A robot's forearm tube must join its elbow's port, and come off while the port's screws stay in. The port, from its floor at z = 0, is a 112.6 mm bore, 6 deep, with an M3 locking screw through its lip at z = 3 and ten M4 screws on a 100 mm circle, five a side at 30° with the middle ones square to the locking screw, whose heads with washers are 3.6 high and 9 across. The tube starts at z = 34, is 86 mm outside and is bored to 81.8 for 31 mm; two opposite 4 mm pins cross its wall at z = 41, in line with the locking screw. A stock pair of rings covers the screws, and needs two faces 116 mm across and 5.3 mm apart, with a 112.5 mm seat beside the first. The joint bears 207 N m of bending, two leads of 4.4 and 2 mm pass through the middle, and a spanner comes in from the side. Yearly need: 2,500.

Keyholes in a 9.8 mm plate pass the screw heads and lock after a 12° twist. Above the plate a gap of 4.2 mm takes the 3.6 mm heads and the spanner.

Inside the ring of screws the load runs through a neck, 89 mm outside and 80 inside. That is as wide as the keyholes allow: their wide ends pass it by 0.8 mm. At 207 N m it bears 207,000 / 24,000 = 9 MPa, and the root of the plug, the weaker section, 207,000 / 15,400 = 13 MPa.

Beyond the seam the outside falls from 116 to 86 mm as a cone, so there is no ledge to catch sleeves or hoses.

A plug 30 mm long is bonded into the tube with 0.08 mm of glue all round. Bending shears the bond by 207,000 / (π × 40.8²) / 30 = 1.3 MPa. The pins fix the angle and back up the glue. The piece is turned from hollow 6061 bar, as its bore is 75 mm at the narrowest.

The part in OpenSCAD (millimetres):

```openscad
// Forearm cone.

$fn = 96;
FINE = 360;  // facets of the turned faces
eps = 0.01;

PITCH = 0.5;  // M3
CLEAR = 4.5;  // M4
HEAD_WASHER = 9;  // ISO 7089, M4
EDGE = 0.4;  // lead-in
SLIP = 0.06;  // play of a spigot
BOND = 0.16;  // play of a bonded tube
LIP = 6;  // a port's lip, and the spigot that it centres
LIP_WALL = 1.7;
SPIGOT = 6.2;
KEYHOLE_TWIST = 12;
ALIGNMENT_THREAD = 5.2;

// The joint
d = 2 * 58;
plate = 9.8;
rim_top = 8.7;
gap = 4.2;
coupling_pcd = 100;
per_side = 5;
spacing = 30;
pilot = d - 2 * LIP_WALL;
spigot = pilot - SLIP;
coupling_angles = [for (side = [90, -90], k = [0 : per_side - 1]) side + (k - (per_side - 1) / 2) * spacing];

FORE_TUBE = 86;
FORE_WALL = 2.5;
PLUG_WALL = 3;
TUBE_SKIM = 0.4;  // a drawn tube's ends are bored true for the plugs
TUBE_PIN = 4;  // two pins clock and lock each plug
TUBE_PIN_LENGTH = 6;
TUBE_PIN_INSET = 7;
FORE_COLLAR = 34;
FORE_PLUG = 30;

keyhole_size = HEAD_WASHER + 0.4;
tube_seat = FORE_TUBE - 2 * (FORE_WALL - TUBE_SKIM);

function polar(r, angle) = [r * cos(angle), r * sin(angle)];

// A closed half section as [radius, z], from corners [diameter, z] or [diameter, z, chamfer].
function chamfered(corners) =
    let (n = len(corners), points = [for (c = corners) [c[0] / 2, c[1]]])
    [for (k = [0 : n - 1])
        let (p = points[k], near = [points[(k + n - 1) % n], points[(k + 1) % n]])
        each (len(corners[k]) > 2
            ? [for (q = near) p + (q - p) / norm(q - p) * corners[k][2]]
            : [p])];

// A flat-bottomed hole that runs from [x, 0, z] towards the axis.
module side_hole(x, z, d, depth) {
    translate([x, 0, z])
        rotate([0, -90, 0])
            cylinder(d = d, h = depth);
}

// A blind thread, with the run-out of the core hole under it.
module side_thread(x, z, m, depth) {
    side_hole(x, z, m, depth);
    side_hole(x, z, m - PITCH, depth + 1.5 * PITCH + 0.1);
}

module slot_arc(r, angle, width) {
    polygon(concat(
        [for (a = [0 : angle]) polar(r + width / 2, a)],
        [for (a = [angle : -1 : 0]) polar(r - width / 2, a)]));
    for (a = [0, angle])
        translate(polar(r, a))
            circle(d = width);
}

// Slots whose wide ends pass the coupling screws' heads and washers; the thread of the alignment screw.
module keyholes() {
    translate([0, 0, -eps])
        linear_extrude(plate + 2 * eps)
            for (a = coupling_angles)
                rotate(a) {
                    slot_arc(coupling_pcd / 2, KEYHOLE_TWIST, CLEAR);
                    translate(polar(coupling_pcd / 2, KEYHOLE_TWIST))
                        circle(d = keyhole_size);
                }
    side_thread(pilot / 2, LIP / 2, 3, ALIGNMENT_THREAD);
}

// On the tube's skin, at both sides, in line with the alignment screw.
module pin_holes(z) {
    for (a = [0, 180])
        rotate(a)
            side_hole(FORE_TUBE / 2, z, TUBE_PIN, 2 * TUBE_PIN_LENGTH);
}

// A keyhole plate, the neck round which the screw heads lie, a collar, and the plug that is bonded into the tube.
module tube_flange() {
    inside = FORE_TUBE - 2 * FORE_WALL;
    neck = floor(coupling_pcd - keyhole_size - 1);
    plug = tube_seat - BOND;
    top = FORE_COLLAR + FORE_PLUG;
    collar = plate + gap;
    plug_bore = inside - 2 * PLUG_WALL;
    neck_bore = neck - 9;
    rotate_extrude($fn = FINE)
        polygon(chamfered([
            [neck_bore, 0, 1],
            // Spigot, bright rim and slide ring seat
            [spigot, 0, EDGE], [spigot, SPIGOT], [d, SPIGOT, 0.3],
            [d, rim_top], [spigot, rim_top], [spigot, plate],
            [neck, plate], [neck, collar], [d, collar], [d, collar + 2],
            [FORE_TUBE, FORE_COLLAR], [plug, FORE_COLLAR],
            [plug, top, 1], [plug_bore, top, 1],
            [plug_bore, collar + 5], [neck_bore, collar + 5]
        ]));
}

difference() {
    tube_flange();
    keyholes();
    pin_holes(FORE_COLLAR + TUBE_PIN_INSET);
}
```
